- Blocks the push button of a bottle's lid, so that it does not open in a bag. Angles are to the right of the button, round the bottle's axis; heights are from the lid's lower edge.
- Runs between a sleeve of radius 31.9 and a wall of radius 33.8 at height 18.2, widening 1° downward. A ceiling lies at 18.2.
- Window in the wall: 6 mm high from 7.25, about 10.5 wide, centred at 34°. The lid's outside radius is 36.
- Button's foot: rear face at radius 35.2, from 10.4° to 13.2°, height 8.5 to 10.2. Behind it a wall at radius 33.4 ends at 13.4°; the opening between is 6.8 to 11.2 high. Locked, 65 N passes from foot to wall. To the right of this opening the lid's wall is recessed to radius 35.3 as far as 20.3°, and slopes back to 33.8 at 25.3°; the recess reaches up to height 11.2.
- A fixed tooth at 34° hangs to height 17.0, 1.7 wide at its tip, with 50° flanks. It should hold the slider in both positions.
- Moved by a thumb; 100,000 a year.

The thumb's 65 N should go straight through solid material into the lid, so the slider ends in a cranked tip, 1.6 mm thick, that fills the space between foot and wall with 0.1 mm on each side. Moving 5° takes the tip from 9.7° to 14.7°, past the foot. A small ramp on its inner corner lifts it onto the wall if the thumb has pressed the slider inward.

Acetal suits both sliding and springing. The slider is injection-moulded, parted along the bolt's curve.

The bolt is an arc about 1.6 mm thick, with 0.2 mm to the sleeve and to the wall. The knob is 7.4 × 5.6 mm, stands about 1 mm out of the lid, and is cored from behind.

A spring arm, 15 mm from root to bump and 2.5 high, holds the position. Passing the tooth bends it 0.7 mm, a strain of 3 × 0.7 × 2.5 / (2 × 15²) = 1.2%. A 1.2 mm slit below gives it room.

CAD program (FreeCAD, mm):

```python
"""Lock slider, in its locked position.

The origin is on the bottle's axis, 10.1 above the lid's lower edge; Z is up, and -Y points through the knob's middle,
31.5 degrees to the right of the button.
"""

import FreeCAD as App
import Part
from FreeCAD import Vector
from math import cos, radians, sin, tan

WALL, DRAFT = 1.8, 1
PLAY = 0.3  # between moulded pieces that pass each other
LID_H = 22
LID_R = 36
DECK = 2
SKIRT_IN = 33.8
SLEEVE_OUT = 31.9
STOP_Z = 6.8
CEILING = LID_H - DECK
SEAT_Z = CEILING - WALL
LOCK_AT = 31.5
LOCK_Z = 10.1
KNOB_W, KNOB_H, KNOB_CORNER, KNOB_R = 7.4, 5.6, 2, 37.2
BOLT_LOW, BOLT_TAIL, BOLT_PLAY = -4, 17.5, 0.2
TIP_AT, CRANK_AT, ANVIL_R, TIP_T, TIP_TOP = 9.7, 15.8, 33.4, 1.6, 11.2  # the bolt's cranked tip and the wall that backs it
TIP_LEAD, TIP_RAMP = 0.4, 1  # depth and degrees of the ramp that lifts the tip onto that wall against the thumb
ARM_ROOT, ARM_Z, ARM_H, ARM_END = 15, 4.2, 2.5, -2
BUMP_W = 1.7
BUMP_H = 0.9
BUMP_Z = ARM_Z + ARM_H + BUMP_H
BOLT_IN, TIP_OUT = SLEEVE_OUT + BOLT_PLAY, ANVIL_R + BOLT_PLAY / 2 + TIP_T
BOLT_OUT = SKIRT_IN + (SEAT_Z - LOCK_Z) * tan(radians(DRAFT)) - BOLT_PLAY


def lean(height, draft=DRAFT):
    """How far a drafted wall leans over this height."""
    return height * tan(radians(draft))


def outline(y, *corners):
    """A closed wire at y through the corners (x, z) or (x, z, radius)."""
    points = [Vector(c[0], y, c[1]) for c in corners]
    turns = []
    for i, (x, z, *radius) in enumerate(corners):
        corner = points[i]
        if radius:
            r = radius[0]
            back = (points[i - 1] - corner).normalize()
            ahead = (points[(i + 1) % len(points)] - corner).normalize()
            half = back.getAngle(ahead) / 2
            middle = corner + (back + ahead).normalize() * (r / sin(half) - r)
            turns.append((corner + back * (r / tan(half)), middle, corner + ahead * (r / tan(half))))
        else:
            turns.append((corner,))
    edges = []
    for turn, following in zip(turns, turns[1:] + turns[:1]):
        if len(turn) == 3:
            edges.append(Part.Arc(*turn).toShape())
        edges.append(Part.LineSegment(turn[-1], following[0]).toShape())
    return Part.Wire(edges)


def rounded(y, width, height, radius):
    """A wire at y of a rectangle with rounded corners."""
    u, v = width / 2, height / 2
    return outline(y, (-u, -v, radius), (u, -v, radius), (u, v, radius), (-u, v, radius))


def polar(r, angle):
    """The point (x, y) at radius r, so many degrees to the right of the button."""
    return r * sin(radians(angle)), -r * cos(radians(angle))


arm_top, slit, shoulder = ARM_Z + ARM_H, ARM_Z - 1.2, 0.7 - LID_R
shoe = SEAT_Z - LOCK_Z - PLAY

# Curved bolt: its ends run under the ceiling, and the detent's arm ends over the knob
profile = outline(
    -25,
    (-15, BOLT_LOW), (BOLT_TAIL, BOLT_LOW, 1), (BOLT_TAIL, shoe, 0.5), (ARM_ROOT, shoe, 0.5), (ARM_ROOT, arm_top, 0.4),
    (BUMP_W / 2, arm_top), (0.1, BUMP_Z), (-0.1, BUMP_Z), (-BUMP_W / 2, arm_top), (ARM_END, arm_top), (ARM_END, ARM_Z),
    (ARM_ROOT, ARM_Z, 0.5), (ARM_ROOT, slit, 0.5), (ARM_END - 1.2, slit, 0.5), (ARM_END - 1.2, shoe, 0.5), (-15, shoe),
)
section = outline(0, (BOLT_IN, -10), (BOLT_OUT + lean(10), -10), (BOLT_OUT - lean(10), 10), (BOLT_IN, 10))
ring = Part.Face(section).revolve(Vector(0, 0, 0), Vector(0, 0, 1), 60)
ring = ring.rotated(Vector(0, 0, 0), Vector(0, 0, 1), CRANK_AT - LOCK_AT - 90)
bolt = Part.Face(profile).extrude(Vector(0, -10, 0)).common(ring)

# Its tip is cranked out between the button's foot and the wall behind it, and has a lead-in for each
corners = [
    polar(TIP_OUT - TIP_T, TIP_AT + TIP_RAMP), polar(TIP_OUT - TIP_T + TIP_LEAD, TIP_AT),
    polar(TIP_OUT - 0.5, TIP_AT), polar(TIP_OUT, TIP_AT + 1), polar(TIP_OUT, CRANK_AT - 0.8),
    polar(BOLT_OUT - 0.2, CRANK_AT + 4.2), polar(TIP_OUT - TIP_T, CRANK_AT),
]
points = [Vector(x, y, STOP_Z + PLAY - LOCK_Z) for x, y in corners]
tip = Part.Face(Part.makePolygon(points + points[:1])).extrude(Vector(0, 0, TIP_TOP - STOP_Z - 2 * PLAY))
tip = tip.rotated(Vector(0, 0, 0), Vector(0, 0, 1), -LOCK_AT)

# Knob
foot = rounded(shoulder, KNOB_W, KNOB_H, KNOB_CORNER)
front = rounded(-KNOB_R, 4.6, KNOB_H - 0.4, KNOB_CORNER - 0.4)
knob = Part.makeLoft([foot, front], True, False)
rim = [e for e in knob.Edges if all(abs(v.Y + KNOB_R) < 0.001 for v in e.Vertexes)]
knob = knob.makeFillet(0.5, rim)
neck = Part.Face(foot).extrude(Vector(0, 2.2, 0))

# Cored from behind
core_w, core_h, spread = KNOB_W - 3.6, KNOB_H - 3.2, lean(5, 2)
core = Part.makeLoft(
    [
        rounded(shoulder - 0.3, core_w, core_h, 0.8),
        rounded(shoulder - 0.3 + 5, core_w + 2 * spread, core_h + 2 * spread, 0.8 + spread),
    ],
    True,
    True,
)

result = bolt.fuse(tip).fuse(knob).fuse(neck).cut(core).removeSplitter()
Part.show(result)
```
